- One of ten equal wheels in a row that turn kebab skewers together at 4 rpm. Each drives the next 1:1, with axes 48 mm apart.
- z runs along the axis from the case's front face toward the fire.
- Front plate: z = 0 to 0.8, 12.3 mm hole, the wheel's front bearing. It stays cool enough for oil.
- Rear wall: face at z = 12.8.
- Brass hub: knurled 13.58 mm, from z = 4.5 to 11, where its 15.5 mm shoulder seats. It carries the rear bearing.
- The skewer's point comes through the hub and must be stopped at z = 4. No fat may pass forward.
- Motor shaft, on one wheel: 7 mm with flats 5 mm apart, tip at z = 1, 490 N mm. It is not well centred.
- A 4 mm stud, 28 mm from the axis of that wheel, reaches z = 4.
- 200,000 a year, all alike.

Stub, teeth and hub seat in one piece, 200,000 times over, call for pressed and sintered powder. Stainless suits the outdoors, and its pores hold oil for the stub, which runs in the front plate.

The 48 mm centres give module 2 with 24 teeth. The load is only 490 / 24 = 20 N, so a 5 mm face is plenty. It runs from z = 6 to 11, which is 2 mm behind the stud. Backlash of 0.35 mm allows for loose bearings.

The stub is 12 mm, with a 17 mm shoulder 0.2 mm behind the plate. Its pocket has flats 5.5 mm apart, so the shaft turns the wheel without pulling it off its own bearings. Between the pocket and the hub's seat stands a 2 mm solid floor that stops both the skewer and the fat.

Five windows between 2.5 mm spokes save powder.

The model, in FreeCAD:

```python
"""Gear. Sintered and oiled: the stub runs in the cool cover."""

import FreeCAD as App
import Part
from FreeCAD import Vector
from math import acos, cos, degrees, hypot, radians, sin, tan

T = 0.8
PITCH = 48
HUB_D, HUB_OUT, HUB_CHAMFER = 12, 4, 0.6
BORE_D, BORE_AF, BORE_END = 8, 5.5, 2  # blind pocket in the stub, on the sixth wheel for the motor's shaft
END_FLOAT = 0.4
BARREL_D, BARREL_Z, GEAR_Z, GEAR_T = 17, T + END_FLOAT / 2, 6, 5
SEAT_D = 13.5
SEAT_FLOOR = 4
GEAR_END = GEAR_Z + GEAR_T
TEETH, PRESSURE_ANGLE, BACKLASH = 24, 20, 0.35
MODULE = PITCH / TEETH
ROOT_R, TIP_R = PITCH / 2 - 1.25 * MODULE, PITCH / 2 + MODULE
ROOT_FILLET, TIP_FILLET = 0.6, 0.4
SPOKES, SPOKE_W, NAVE_R, RIM_R, WINDOW_FILLET = 5, 2.5, 10.5, 19, 1.5


def double_d(diameter, across_flats, z, depth):
    flats = Part.makeBox(2 * diameter, across_flats, depth, Vector(-diameter, -across_flats / 2, z))
    return Part.makeCylinder(diameter / 2, depth, Vector(0, 0, z)).common(flats)


def flank():
    """Radius and half angle of a tooth at the root, base, pitch and tip circles."""
    base = PITCH / 2 * cos(radians(PRESSURE_ANGLE))

    def involute(r):
        angle = acos(min(1, base / r))
        return degrees(tan(angle) - angle)

    half = 90 / TEETH - degrees(BACKLASH / 2 / PITCH) + involute(PITCH / 2)
    return [(r, half - involute(r)) for r in (ROOT_R, base, PITCH / 2, TIP_R)]


def polar(r, angle):
    return Vector(r * cos(radians(angle)), r * sin(radians(angle)), GEAR_Z)


def upright_edges(shape):
    return [e for e in shape.Edges if abs(e.Vertexes[0].Z - e.Vertexes[-1].Z) > 0.01]


def edges_at(shape, radius):
    """Upright edges at a distance from the axis."""
    return [e for e in upright_edges(shape) if abs(hypot(e.CenterOfMass.x, e.CenterOfMass.y) - radius) < 0.01]


def toothed_wheel():
    step = 360 / TEETH
    points = flank()
    root_angle = points[0][1]
    outline = []
    for i in range(TEETH):
        middle = i * step
        right, left = [[polar(r, middle + s * a) for r, a in points] for s in (-1, 1)]
        outline += [
            Part.LineSegment(right[0], right[1]),
            Part.Arc(right[1], right[2], right[3]),
            Part.Arc(right[3], polar(TIP_R, middle), left[3]),
            Part.Arc(left[3], left[2], left[1]),
            Part.LineSegment(left[1], left[0]),
            Part.Arc(left[0], polar(ROOT_R, middle + step / 2), polar(ROOT_R, middle + step - root_angle)),
        ]
    wire = Part.Wire([curve.toShape() for curve in outline])
    wheel = Part.Face(wire).extrude(Vector(0, 0, GEAR_T))
    wheel = wheel.makeFillet(TIP_FILLET, edges_at(wheel, TIP_R))
    return wheel.makeFillet(ROOT_FILLET, edges_at(wheel, ROOT_R))


def gear_windows():
    origin = Vector(0, 0, GEAR_Z)
    spoke = Part.makeBox(RIM_R, SPOKE_W, GEAR_T, Vector(RIM_R / 2, -SPOKE_W / 2, GEAR_Z))
    spokes = [spoke.rotated(Vector(0, 0, 0), Vector(0, 0, 1), i * 360 / SPOKES) for i in range(SPOKES)]
    windows = Part.makeCylinder(RIM_R, GEAR_T, origin).cut(Part.makeCylinder(NAVE_R, GEAR_T, origin))
    for spoke in spokes:
        windows = windows.cut(spoke)
    return windows.makeFillet(WINDOW_FILLET, upright_edges(windows))


land, rise = HUB_CHAMFER / 3, 2 * HUB_CHAMFER / 3  # the chamfer ends in a flat
profile = [
    (0, -HUB_OUT), (HUB_D / 2 - HUB_CHAMFER, -HUB_OUT), (HUB_D / 2 - land, rise - HUB_OUT), (HUB_D / 2, rise - HUB_OUT),
    (HUB_D / 2, BARREL_Z), (BARREL_D / 2, BARREL_Z), (BARREL_D / 2, GEAR_Z), (0, GEAR_Z),
]
hub_wire = Part.makePolygon([Vector(x, 0, z) for x, z in profile + profile[:1]])
hub = Part.Face(hub_wire).revolve(Vector(0, 0, 0), Vector(0, 0, 1), 360)
seat = Part.makeCylinder(SEAT_D / 2, GEAR_END - SEAT_FLOOR, Vector(0, 0, SEAT_FLOOR))
gear = (
    toothed_wheel()
    .cut(gear_windows())
    .fuse(hub)
    .cut(double_d(BORE_D, BORE_AF, -HUB_OUT, HUB_OUT + BORE_END))
    .cut(seat)
)

result = gear
Part.show(result)
```
